Design the glowing ring at a robot's waist, which shows its state in green or amber. It sits in a round recess of 90.3 mm radius, whose bottom corner is rounded at 1.25 mm. The torso's lower edge, about 76 mm in radius, comes down 14 mm above the recess floor and must keep the ring in place. On the floor lies an annular lamp board, 69 to 86 mm in radius and 1.6 mm thick, with screw heads up to 4 mm above the floor. During assembly a column whose corners reach 67.7 mm from the axis is lowered through the middle. The ring carries no load beyond a visitor's touch, and is used indoors. Yearly need: 2,000.

The ring has to spread light, bear a knock and stay put without fasteners. Opal polycarbonate does the first two, and injection moulding gives the curved skin in one shot.

It is a downward-open cap, 180 mm across and 14 mm high, exactly the space between recess floor and torso, so the torso traps it. The wall is 2 mm at the foot and in the flat of the roof, and 1.8 to 2.4 mm round the curve between them. Inside, its 88 mm radius clears the lamp board by 2 mm, and its roof lies up to 10.4 mm above the board, which gives the light room to spread.

The 140 mm bore passes the column with 2.3 mm to spare at its corners. A 1 mm chamfer round the foot clears the recess's rounded corner, so the ring sits down fully. The outside curves in towards the torso, and a 2 mm radius eases the wall into the roof inside. Nothing undercuts the pull.

CAD program (CadQuery, mm):

```python
"""Light ring. The opal diffuser, trapped between deck and torso. Heights count from the ground: the floor of the deck's recess lies at z = 141."""

import cadquery as cq

DECK_FLOOR = 141
RING_R, RING_BORE, RING_TOP, RING_WALL = 90, 70, 155, 2
RING_CHAMFER = 1  # its foot clears the rounded corner of the deck's recess


def ring_body(inset, low):
    r, top = RING_R - inset, RING_TOP - inset
    return (
        cq.Workplane("XZ")
        .moveTo(0, low)
        .lineTo(r, low)
        .lineTo(r - 0.2, top - 8.5 + inset)
        .spline([(r - 4.5, top - 3.6 + inset / 3), (r - 12, top)], includeCurrent=True)
        .lineTo(0, top)
        .close()
        .revolve(360, (0, 0, 0), (0, 1, 0))
    )


ring = (
    ring_body(0, DECK_FLOOR)
    .cut(ring_body(RING_WALL, DECK_FLOOR - 1))
    .faces(">Z")
    .workplane()
    .hole(2 * RING_BORE)
)

# the inner corner where the wall meets the curved shoulder
shoulder_r = RING_R - RING_WALL - 0.2
ring = (
    ring.edges("%CIRCLE")
    .filter(lambda edge: abs(edge.radius() - shoulder_r) < 0.01)
    .fillet(RING_WALL)
)
ring = (
    ring.faces("<Z")
    .edges("%CIRCLE")
    .filter(lambda edge: abs(edge.radius() - RING_R) < 0.01)
    .chamfer(RING_CHAMFER)
)

result = ring
```
